This cover goes over the base motor of a welding robot, on the deck behind its shoulder. The origin is where the robot's turning axis meets the deck; x runs to the rear, y to the side on which the arm hangs, z up.

- Motor: 130 mm square, centred on (93, −25), 158 high. Its plugs stand on the +y side, out to y = 70, between 62 and 135 up, and their leads run forward.
- Shoulder: a wall at x = −20, from y = −122 to 95, its top 217 up. The leads pass through it, so the cover stays open there.
- Deck threads: M5 at (22, −121), (10, 97) and (90, 97).
- A lifting post and a bracket lug begin at y = −115, between x = 42 and 104.

Spatter and dust land on it, and it comes off for motor service. Yearly need: 400.

I make the hood a thin A356 sand casting, open below and toward the shoulder. One piece covers motor, plugs and leads, and at 400 a year a pattern and cores cost far less than a die.

The top starts just below the shoulder's, about 210 mm up, and slopes down to 169 at x = 70. From there it runs nearly flat over the motor, with about 5 mm to spare at the tightest place. The rear wall stands at x = 166, which leaves nearly 3 mm behind the motor. On the −y side the wall is at −112, clear of the post and lug. The +y top edge has a 60 mm radius and still passes round the upper plug.

Walls are 4 mm and lean inward for draft; the sloping part of the top is 3.6 mm thick. The front edge stops 1 mm short of the shoulder, so the casting needs no fitting there. Three feet, 8 mm thick, take the M5 screws outside the walls, where a key reaches them from above. Only the rim is faced and drilled.

The part in CadQuery (millimetres):

```python
"""Turret hood. x and y are as in the brief; z counts from the floor under the robot, so the deck lies at z = 278."""

import math
import cadquery as cq

CLEARANCE = 5.5  # for M5

TURRET_TOP = 276
BODY_REAR = -20
BODY_TOP = 495
J1_MOTOR_Z = TURRET_TOP + 2
HOOD_X, HOOD_Y, HOOD_TOP, HOOD_WALL = 166, (-112, 88), 447, 4
HOOD_KNEE = 70  # where the slope from the shoulder levels out
HOOD_SCREW_AT = [(22, HOOD_Y[0] - 9), (10, HOOD_Y[1] + 9), (90, HOOD_Y[1] + 9)]
HOOD_SCREW_GRIP = 8  # from the head to the start of the thread


def rounded(workplane, corners):
    """A polygon, anticlockwise, of (x, y) or (x, y, radius) corners; the first one is sharp."""
    points = [cq.Vector(c[0], c[1]) for c in corners]
    outline = workplane.moveTo(points[0].x, points[0].y)
    for k in range(1, len(corners)):
        p = points[k]
        if len(corners[k]) == 2:
            outline = outline.lineTo(p.x, p.y)
            continue
        r = corners[k][2]
        a, b = (points[k - 1] - p).normalized(), (points[(k + 1) % len(points)] - p).normalized()
        half = math.acos(a.dot(b)) / 2
        start, end = p + a * (r / math.tan(half)), p + b * (r / math.tan(half))
        middle = p + (a + b).normalized() * (r / math.sin(half) - r)
        outline = outline.lineTo(start.x, start.y).threePointArc((middle.x, middle.y), (end.x, end.y))
    return outline.close().val()


def ruled(*wires):
    return cq.Workplane(obj=cq.Solid.makeLoft(list(wires), True))


def hood_plan(z, inset, front):
    return rounded(
        cq.Workplane("XY", origin=(0, 0, z)),
        [
            (front, HOOD_Y[0] + inset),
            (HOOD_X - inset, HOOD_Y[0] + inset, 26 - inset),
            (HOOD_X - inset, HOOD_Y[1] - inset, 62 - inset),
            (front, HOOD_Y[1] - inset),
        ],
    )


def hood_section(x, floor, top, inset):
    """An end view at x: y and z as in the product."""
    return rounded(
        cq.Workplane("YZ", origin=(x, 0, 0)),
        [
            (HOOD_Y[0] + inset - 1, floor),
            (HOOD_Y[1] - inset + 1, floor),
            (HOOD_Y[1] - inset - 3, top - inset, 60 - inset),
            (HOOD_Y[0] + inset + 3, top - inset, 14 - inset),
        ],
    )


def hood_body(inset):
    front, floor = BODY_REAR + 1, J1_MOTOR_Z
    if inset:
        front, floor = front - 20, floor - 20
    rise = (BODY_TOP - 6 - HOOD_TOP) * (HOOD_KNEE - front) / (HOOD_KNEE - BODY_REAR)
    body = ruled(
        hood_section(front, floor, HOOD_TOP + rise, inset),
        hood_section(HOOD_KNEE, floor, HOOD_TOP, inset),
        hood_section(HOOD_X + 5, floor, HOOD_TOP - 1, inset),
    )
    return body.intersect(
        ruled(
            hood_plan(floor - 1, inset - 0.5, front - 1),
            hood_plan(BODY_TOP + 20, inset + 2.5, front - 1),
        )
    )


def lug_outline(x, y, z, inset):
    """The outline round a circle at the screw and a larger one, 10 further inward."""
    side = math.copysign(1, y)
    inward = y - 10 * side
    r, root = 8 - inset, 9 - inset
    ny = side * (root - r) / 10
    nx = math.sqrt(1 - ny**2)
    return (
        cq.Workplane("XY", origin=(0, 0, z))
        .moveTo(x + r * nx, y + r * ny)
        .threePointArc((x, y + side * r), (x - r * nx, y + r * ny))
        .lineTo(x - root * nx, inward + root * ny)
        .threePointArc((x, inward - side * root), (x + root * nx, inward + root * ny))
        .close()
        .val()
    )


def hood_skin():
    skin = hood_body(0)
    for x, y in HOOD_SCREW_AT:
        skin = skin.union(ruled(*[lug_outline(x, y, J1_MOTOR_Z + z, z / 16) for z in (0, HOOD_SCREW_GRIP)]))
    return skin


screw_holes = (
    cq.Workplane("XY", origin=(0, 0, J1_MOTOR_Z - 0.5))
    .pushPoints(HOOD_SCREW_AT)
    .circle(CLEARANCE / 2)
    .extrude(HOOD_SCREW_GRIP + 1)
)

hood = hood_skin().cut(hood_body(HOOD_WALL)).cut(screw_holes)

result = hood
```
